Under a lamp's oil pot hangs a 7 mm tube with a locking screw inside. Your part closes the tube's foot, so that the screw cannot be lost or reached with pliers, yet can be replaced in the workshop.

Take the tube's end face as zero, up positive. The tube is tapped M6x0.5 for 5.7 mm. The screw's 5.3 mm body has its lower face at 7.7 when locked and must be stopped after moving down 3.2 mm. Below the body a 3.8 mm shank continues to -6.3, and so to -9.5 when withdrawn. Its last 5 mm is a 3 mm square, turned by a socket key 5.4 mm across.

The lamp stands on a surface 13 mm below zero. A careless hand may back the screw onto your part with 0.5 N m, a push of about 625 N. It will meet mud and water. 3,000 a year.

Stopping the screw fixes the top: the bush reaches 4.5 mm into the tube, where the screw's body lands after 3.2 mm. It is C360 brass, drilled and turned from bar.

Outside the tube the body is 7 mm across, the same as the tube, so its shoulder seats on the tube's end. It hangs 10 mm down. That hides the withdrawn square by 0.5 mm and still clears the ground by 3 mm.

A 4 mm hole passes the shank. From below, a 5.6 mm socket 8.5 mm deep admits the key and leaves a 0.7 mm wall.

The push lands on the top face, 5.25 mm across round the 4 mm hole: 625 N / 9.1 mm² = 69 MPa.

A slot 1.6 mm wide and 1.2 mm deep lets the workshop unscrew it. It must be done up firmly, as the retreating screw drags it loose. Pliers on its round body could turn it too: a weak spot.

The model, in CadQuery:

```python
"""Lock bush. Keeps the screw in its tube and shrouds the square; it is unscrewed by its slot to change the screw."""

import cadquery as cq

LAP_PLAY = 0.1
BUSH_THREAD = 6
PITCH = 0.5
ROOT = 0.75 * PITCH  # depth of an outside thread's relief and lead-in
RELIEF = 1.5
LOCK_TUBE_D = 7
SHAFT_D = 3.8
BUSH_IN, BUSH_OUT, SOCKET_D, SOCKET_DEPTH, BUSH_SLOT_W, BUSH_SLOT_H = 4.5, 10, 5.6, 8.5, 1.6, 1.2

r, body = BUSH_THREAD / 2, LOCK_TUBE_D / 2
bush = (
    cq.Workplane("XZ")
    .polyline([(0, -BUSH_OUT), (body, -BUSH_OUT), (body, 0), (r - ROOT, 0), (r - ROOT, RELIEF), (r, RELIEF),
               (r, BUSH_IN - ROOT), (r - ROOT, BUSH_IN), (0, BUSH_IN)])
    .close()
    .revolve(360, (0, 0, 0), (0, 1, 0))
    .faces("<Z")
    .workplane(origin=(0, 0, -BUSH_OUT))
    .cboreHole(SHAFT_D + 2 * LAP_PLAY, SOCKET_D, SOCKET_DEPTH)
)
slot = cq.Workplane("XY", origin=(0, 0, -BUSH_OUT)).box(
    BUSH_SLOT_W, 2 * LOCK_TUBE_D, BUSH_SLOT_H, centered=(True, True, False)
)

result = bush.cut(slot)
```
